- Where it goes: the upper inside corner of a grab's shell, between the side bar and the rim that joins both sides.
- What it does: keeps that corner square when the side is knocked.
- Side bar: 16 mm plate; its flat inner face is the datum. It has a 50 mm sling hole, centred 80 mm square off the rim's face, or 87 mm from the rim as measured along the gusset; the hole's edge is 2.3 mm from the gusset's near face.
- Rim: 16 mm plate, 100 mm wide, running square to the datum for 1,580 mm to the other side. Its face is 11° out of square with the bar's length.
- Load: 10 kN sideways, along the rim.
- Sand falls past it on every bite, and it is painted.
- Both neighbours are welded in place first.
- 160 a year.

A small triangle welded into the corner is enough to stop it folding. It is cut from 7.9 mm S355, the same weldable steel as its neighbours.

The longer leg, 130 mm, lies along the side bar, and the 100 mm leg runs along the rim. With its corner cut as below, the joint to the bar is 115 × 7.9 mm, and its middle is 72.5 mm from the rim. At 10 kN along the rim it sees 11 MPa of pull and 42 MPa of bending, 53 MPa in all against a yield of 355 MPa, so the size is set by keeping the corner stiff and leaving length to weld.

The edges are cut square. Because the rim's face is 11° off, one edge of the plate touches it and the other stands about 1.5 mm away, which a fillet weld bridges. That saves a bevel on 160 pieces a year. There are no holes, and the same triangle turned over serves the opposite corner.

The triangle's square corner is cut off, by 15 mm along each leg. A sharp corner lands on the weld that already joins the rim to the bar: laid against the bar, it is held 8 mm off the rim by an 8 mm bead. The cut passes 5 mm clear of that bead, so the plate seats on both.

On the sling hole's side, the fillet to the bar stops 20 mm before the hole's centre and starts again 20 mm past it, so that it does not run into the hole.

The model, in FreeCAD:

```python
"""Rim gusset."""

import FreeCAD as App
import Part
from FreeCAD import Vector

T8 = 7.94
EDGE_BREAK = 0.3  # cut edges are dressed with a hand grinder or scraper before painting
GUSSET = (130, 100)
GUSSET_T = T8
GUSSET_SNIPE = 15  # the square corner is cut off, to clear the weld between rim and side bar


def break_edges(plate):
    # the upright edges have their centres at mid-thickness, z = 0
    edges = [e for e in plate.Edges if abs(e.CenterOfMass.z) > GUSSET_T / 4]
    return plate.makeChamfer(EDGE_BREAK, edges)


corners = [(GUSSET_SNIPE, 0), (GUSSET[0], 0), (0, GUSSET[1]), (0, GUSSET_SNIPE)]
points = [Vector(x, y, -GUSSET_T / 2) for x, y in corners]
profile = Part.Face(Part.makePolygon(points + points[:1]))
part = profile.extrude(Vector(0, 0, GUSSET_T))

result = break_edges(part)
Part.show(result)
```
